- Under the ceiling of a two-door freezer, this carries two fans, guides their air to the cooling coil and catches the defrost water.
- Datum: the ceiling and the back wall. The coil is 774 mm long and lies 124 to 220 mm from the wall. Its end plates span 106 to 238 mm from the wall and hang 151 mm down, with a heater between them.
- Fans: 200 mm square, 60 deep, screw holes at 162 mm pitch, 400 mm apart along the cabinet. They draw air up from the food space.
- Two end sheets, 968 mm apart and 176 deep, close the sides. They are screwed to the ceiling and carry the housing.
- An air baffle, welded in across the tray in front of the coil, shuts the way round the coil.
- Drain: a 12 mm tube just past one end of the coil.
- In the front, towards the drain's end: a push-in temperature probe in a 6 mm hole, 336 mm from the middle and 60 mm below the ceiling, and a grommet for the wires in an 18 mm hole, 466 mm from the middle and 22 mm below the ceiling.
- A lamp begins 590 mm from the wall. Leave at least 60 mm at the wall for air to fall.
- Hang no lower than 200 mm. It goes in through an opening 575 x 1,215 mm.
- Frost, meltwater, heater warmth. 3,000 a year.

Fan panel and drip tray can be one sheet, so the tray's floor has no joint in it that could leak. The baffle is welded on top of the floor, and only the end sheets and the drain tube have to be sealed to it. I use 1 mm aluminium 5052, laser-cut and folded: it is light to lift to the ceiling and doesn't rust.

From the ceiling the front drops 92 mm. The fan panel then runs back 260 mm, falling 15°. That slope leans the fans towards the coil. The tray is 200 mm deep, so it catches everything from the coil and its plates, and clears the plates by about 9 mm. It falls 3° to a 25 mm lip at the back, with the 12.1 mm drain hole close to that lip. Behind the lip, 79 mm stays open for the air.

The fan holes are 190 mm across. The tray is level along its length, so a film of water will stay in it. Being 968 mm long, the housing goes in on end.

CAD program (CadQuery, mm):

```python
"""Evaporator housing. Fan panel and drip tray in one.

The origin is on the ceiling, at the middle of the housing's front, 530 mm from the back wall; +x points to the doors.
"""

import math
from itertools import pairwise
import cadquery as cq

ALU = 1
CLEAR = 4.5
HEIGHT = 2085
WALL = 58
LAP = 20
CEILING_Z = HEIGHT - WALL
DRAIN_D = 12
DRAIN_Y = 460
WIRE_Y = 530
WIRE_Z = HEIGHT - 80
SLEEVE_D = 18
SMALL_FAN = (200, 60, 162)
FAN_Y = 200
HOUSING_Y, HOUSING_L, HOUSING_FRONT = 64, 968, 92
FAN_PANEL, FAN_TILT, DRIP_L, DRIP_FALL = 260, 15, 200, 3
PROBE_D = 6
INNER_RADIUS = 1
Z = cq.Vector(0, 0, 1)
SIDES = (-1, 1)  # left, right


def tilted(origin, angle):
    """A plane that falls towards the back by the angle."""
    a = math.radians(angle)
    return cq.Plane(origin=origin, xDir=(math.cos(a), 0, math.sin(a)), normal=(-math.sin(a), 0, math.cos(a)))


def folded(points, t, length):
    """A bent sheet whose metal lies to the left of the points, drawn out evenly to both sides."""
    points = [cq.Vector(*p) for p in points]
    normals = [Z.cross(b - a).normalized() for a, b in pairwise(points)]
    inner = [p + (a + b) * (t / (1 + a.dot(b))) for p, a, b in zip(points, normals[:1] + normals, normals + normals[-1:])]
    outline = [(p.x, p.y) for p in points + inner[::-1]]
    sheet = cq.Workplane("XZ").polyline(outline).close().extrude(length / 2, both=True)
    for corners, radius in ((inner, INNER_RADIUS), (points, INNER_RADIUS + t)):
        for p in corners[1:-1]:
            sheet = sheet.edges(cq.selectors.NearestToPointSelector((p.x, 0, p.y))).fillet(radius)
    return sheet


def holes(plane, points, d, reach=7):
    """Cutters for the holes at the points of a plane."""
    return cq.Workplane(plane).pushPoints(points).circle(d / 2).extrude(reach, both=True)


fan_panel = tilted((0, 0, -HOUSING_FRONT), FAN_TILT)
knee = fan_panel.toWorldCoords((-FAN_PANEL, 0, 0))
drip = tilted(knee, DRIP_FALL)
heel = drip.toWorldCoords((-DRIP_L, 0, 0))

fans = [(-FAN_PANEL / 2, s * FAN_Y) for s in SIDES]
fan_screws = [(x + i * SMALL_FAN[2] / 2, y + j * SMALL_FAN[2] / 2) for x, y in fans for i in SIDES for j in SIDES]
spout = (14 - DRIP_L, DRAIN_Y - HOUSING_Y)
probe = (400 - HOUSING_Y, -60)
wire_grommet = (WIRE_Y - HOUSING_Y, WIRE_Z - CEILING_Z)

housing = (
    folded([(heel.x, heel.z + 25), (heel.x, heel.z), (knee.x, knee.z), (0, -HOUSING_FRONT), (0, 0), (-LAP, 0)], ALU, HOUSING_L)
    .cut(holes(fan_panel, fans, SMALL_FAN[0] - 10))
    .cut(holes(fan_panel, fan_screws, CLEAR))
    .cut(holes(drip, [spout], DRAIN_D + 0.1))
    .cut(holes("YZ", [probe], PROBE_D))
    .cut(holes("YZ", [wire_grommet], SLEEVE_D))
)

result = housing
```
